- Job: carries a 0.9 kg splash shield and lets a cook shift it by a thumb screw.
- Datum: the screw's axis, which lies 13 mm from the shield's flat face and parallel to it.
- The screw is M6 and stays in place; this piece travels along it, by at least 17 mm.
- A fixed guide pin, 6 mm thick, runs parallel to the screw, 16 mm below it and also 13 mm from the shield.
- The shield has two welded M4 studs, 30 mm long, 8 mm below the screw's axis and 11 mm apart along the travel. Each has a collar 5.5 mm wide and 1 mm high.
- Free length along the travel, for piece and movement together: 39.2 mm. The screw enters it at one end and reaches 28.3 mm in. An arm lies 13 mm above the axis.
- Fat, brine and daily washing. 300 a year.

Everything here is a hole in one small solid, so I saw it from 304 bar and drill it in a jig: 22 mm deep from the shield, 20 mm along the travel and 32 mm high.

The 20 mm length is the main choice. It gives the pin a long hold and still leaves 19.2 mm of travel. At the far end of the travel the screw stops 10.9 mm short of the block's outer face, so 9.1 mm of thread still holds, one and a half times the screw's diameter. The pin's hole is reamed to 6.1 mm, so it slides with 0.1 mm of play. Pin and screw together keep the shield from turning.

The two stud holes cross between them. At 4.5 mm wide they leave 2.7 mm of metal to each of the other bores. Their mouths are countersunk to 8 mm, so the collars sink in and the block lies flat on the shield.

The 22 mm depth leaves 6 mm of metal behind the thread. The studs stand out by 8 mm, enough for a nut. The top is 8 mm above the screw's axis, 5 mm short of the arm.

The part in build123d (millimetres):

```python
"""Shield block, drawn at its place in the machine, with z up.

The screw's axis runs along y at x = 776, z = 754; the shield's flat face lies at x = 789.
"""

from build123d import *

X, Y, Z = Vector(1, 0, 0), Vector(0, 1, 0), Vector(0, 0, 1)
UP = (Align.CENTER, Align.CENTER, Align.MIN)
DOWN = (Align.CENTER, Align.CENTER, Align.MAX)
CUT = Mode.SUBTRACT


def at(x, y, z, way=Z, across=None):
    """A place whose z axis points the given way, and its x axis across."""
    if across is None:
        across = Y if abs(way.X) > 0.5 else X
    return Location(Plane((x, y, z), across, way))


def mid(span):
    return (span[0] + span[1]) / 2


def size(span):
    return span[1] - span[0]


def about(centre, length):
    return centre - length / 2, centre + length / 2


COLUMN_X = (-20, 190)
SLOT_X = mid(COLUMN_X)
ARM_X = (SLOT_X, 786)
ARM_Y = (107, 132)
ARM_END_T = 3
SHIELD_X = ARM_X[1] + ARM_END_T
SHIELD_SETTER = at(776, ARM_Y[0], 754, -Y)
SHIELD_PIN_Z = 738
SHIELD_BLOCK_X, SHIELD_BLOCK_Y, SHIELD_BLOCK_Z = (SHIELD_X - 22, SHIELD_X), (124, 144), (730, 762)
SHIELD_STUDS = [at(SHIELD_X, y, mid(SHIELD_BLOCK_Z), -X) for y in about(mid(SHIELD_BLOCK_Y), 11)]
CLEARANCE = {3: 3.4, 4: 4.5, 5: 5.5, 6: 6.6, 8: 9}


def block(xs, ys, zs, mode=Mode.ADD):
    with Locations((mid(xs), mid(ys), mid(zs))):
        Box(abs(size(xs)), abs(size(ys)), abs(size(zs)), mode=mode)


def bore(places, d, depth):
    with Locations(*places):
        Cylinder(d / 2, depth, align=DOWN, mode=CUT)


with BuildPart() as slide:
    block(SHIELD_BLOCK_X, SHIELD_BLOCK_Y, SHIELD_BLOCK_Z)
    bore([at(SHIELD_SETTER.position.X, SHIELD_BLOCK_Y[0], SHIELD_SETTER.position.Z, -Y)], 6, size(SHIELD_BLOCK_Y))
    bore([at(SHIELD_SETTER.position.X, SHIELD_BLOCK_Y[0], SHIELD_PIN_Z, -Y)], 6.1, size(SHIELD_BLOCK_Y))
    bore([stud * Rot(180, 0, 0) for stud in SHIELD_STUDS], CLEARANCE[4], size(SHIELD_BLOCK_X))
    with Locations(*SHIELD_STUDS):  # room for the studs' collars
        Cone(4, 0, 4, align=UP, mode=CUT)

result = slide.part
```
